A long cleaning brush ends in a plug, and this shaft carries that end of it. Distances count outward from the plug's face.

- Plug: 20 mm bore, four M5 threads on a 34 mm circle.
- An end plate stands from 31 to 41, with an opening 48 mm wide. The shaft must come out through it, so that the brush can drop free.
- A bearing with a 20 mm bore grips it from 42 to 65, by a set screw.
- At one end of the robot a pulley is fitted from 74 to 102: bore 14, key 5 x 5 x 16. The same part serves the other end, without a pulley.
- Torque up to 9 N m at 167 rpm; the belt's two strands together pull about 560 N at 92.
- Nothing may reach beyond 104.
- Damp, dust, no repainting.
- 600 a year.

To free the brush, the shaft has to part from it and leave through the plate. So it is a separate flanged piece, screwed to the plug from outside. The flange is 46 mm in diameter, 2 mm less than the opening, and 8 mm thick, with four 5.5 mm holes.

A pilot, 10 mm long, centres it in the plug's bore. The journal runs on at the same 20 mm size, less 0.03 mm so that the bearing slides on. It steps down to 14 mm at 74, which gives the pulley a shoulder, and ends at 102.

The belt bends the 14 mm section at the step with 560 x 18 mm = 10 N m, about 50 MPa where the keyseat weakens it, so size is set by the bores and not by strength. I turn it from 303 stainless, which cuts freely and needs no coating. Journal and pulley seat are cut in one chucking, and the keyseat is then milled.

CAD program (build123d, mm):

```python
"""Stub shaft."""

import math
from build123d import *

PLATE_Y = 1675
END_PLATE_T = 10
PLATE_OUT = PLATE_Y + END_PLATE_T
SLIP = 0.03
LEAD_IN = 0.5
KEY_5 = (5, 16, 3, 2.3)
PULLEY_BORE = 14
PULLEY_L = 28
PULLEY_KEY = 9
BRUSH_PULLEY_GAP = 6
MOTOR_POST_L = 27
BRUSH_MOTOR_Y = PLATE_OUT + MOTOR_POST_L
BRUSH_START = 35
SEGMENT_L = 400
SEGMENTS = 4
SEGMENT_GAP = 3  # each is bolted at its middle only, and grows 2 in 40 K
SEGMENT_PITCH = SEGMENT_L + SEGMENT_GAP
BRUSH_END = BRUSH_START + SEGMENTS * SEGMENT_PITCH - SEGMENT_GAP
SHAFT_D, STUB_FLANGE_D, STUB_FLANGE_T, STUB_PCD, STUB_PILOT = 20, 46, 8, 34, 10
STUB_SEAT = BRUSH_MOTOR_Y + BRUSH_PULLEY_GAP - BRUSH_END
CLEAR = {3: 3.2, 4: 4.5, 5: 5.5, 6: 6.6, 8: 9}  # clearance holes


def polar(radius, angle, centre=(0, 0)):
    return centre[0] + radius * math.cos(math.radians(angle)), centre[1] + radius * math.sin(math.radians(angle))


def bolt_circle(pcd, centre=(0, 0)):
    return [polar(pcd / 2, 45 + 90 * k, centre) for k in range(4)]


def turned(*profile):
    """Half section (radius, z) of a round piece; a third number chamfers that corner."""
    with BuildSketch() as half:
        Polygon(*[p[:2] for p in profile], align=None)
        for r, z, size in (p for p in profile if len(p) == 3):
            chamfer(half.vertices().sort_by_distance((r, z, 0))[0], size)
    return Plane.XZ * half.sketch


def keyseat(shaft_d, key, z):
    """Outline of a key's seat on the +X side of a shaft, at its floor."""
    with BuildSketch(Plane((shaft_d / 2 - key[2], 0, z), x_dir=(0, 0, 1), z_dir=(1, 0, 0))) as seat:
        SlotOverall(key[1], key[0])
    return seat.sketch


JOURNAL_R = (SHAFT_D - SLIP) / 2


def flanged_shaft(tip, seat):
    """A shaft that is screwed to a core plug's face at Z = 0; tip: the half section of its far end; seat: diameter, key and place of its keyseat."""
    with BuildPart() as shaft:
        revolve(turned((0, -STUB_PILOT), (JOURNAL_R, -STUB_PILOT, LEAD_IN), (JOURNAL_R, 0), (STUB_FLANGE_D / 2, 0, LEAD_IN), (STUB_FLANGE_D / 2, STUB_FLANGE_T, LEAD_IN),
                       (JOURNAL_R, STUB_FLANGE_T), *tip), Axis.Z)
        extrude(keyseat(*seat), seat[1][0], mode=Mode.SUBTRACT)
        with Locations(*bolt_circle(STUB_PCD)):
            Hole(CLEAR[5] / 2)
    return shaft.part


pulley, end = (PULLEY_BORE - SLIP) / 2, STUB_SEAT + PULLEY_L

result = flanged_shaft([(JOURNAL_R, STUB_SEAT, LEAD_IN), (pulley, STUB_SEAT), (pulley, end, LEAD_IN), (0, end)], (PULLEY_BORE, KEY_5, STUB_SEAT + PULLEY_KEY))
```
